A field robot's upper frame is bolted down onto two chassis rails of 40 x 40 x 3 mm steel box tube. At each bolt, an M10 screw passes vertically through the rail's middle, with a 6 mm steel plate on top and a 20 mm washer below. This part must carry the 15 kN clamping force from one face of the rail to the other, so that the thin walls are not drawn together. It stays in the rail for good, under paint, in mud and wet. The rail's holes can be cut to suit it, within the 34 mm inside width. 240 are needed a year.

The clamping force needs a straight column between the plate above and the washer below. A piece of drawn steel tube does that with one saw cut at each end, and S235 welds readily to the rail.

- **Bore:** 11 mm, which passes the M10 screw with 1 mm to spare.
- **Outside:** 16 mm with a 2.5 mm wall. The section is π/4 × (16² − 11²) = 106 mm², so 15 kN gives 141 MPa, below the steel's 235. It also lies wholly on the 20 mm washer.
- **Length:** 40 mm, equal to the rail's height, so that plate and washer bear on tube and rail together.

Welding its ends into the rail keeps it in place and closes the gap round it. The rail's holes are countersunk for this from 16 to 20 mm, 2 mm deep, because the tube ends level with the rail: the weld fills the countersink, and remains there when it is ground flush for the plate and the washer.

The part in build123d (millimetres):

```python
"""Crush tube. Carries a frame bolt's clamping force through the rail."""

from build123d import *

RAIL = 40
CRUSH_D = 16
CRUSH_WALL = 2.5


def discs(diameter, spots=((0, 0),)):
    with BuildSketch() as faces:
        with Locations(*spots):
            Circle(diameter / 2)
    return faces.sketch


def pad(sketch, height, plane=Plane.XY, mode=Mode.ADD):
    """Extrudes a sketch from a plane, into the part that is being built."""
    extrude(plane * sketch, height, dir=plane.z_dir, mode=mode)


def pocket(sketch, depth, plane=Plane.XY):
    pad(sketch, depth, plane, Mode.SUBTRACT)


def holes(diameter, spots, depth, plane=Plane.XY):
    pocket(discs(diameter, spots), depth, plane)


with BuildPart() as tube:
    pad(discs(CRUSH_D), RAIL)
    holes(CRUSH_D - 2 * CRUSH_WALL, [(0, 0)], RAIL)

result = tube.part
```
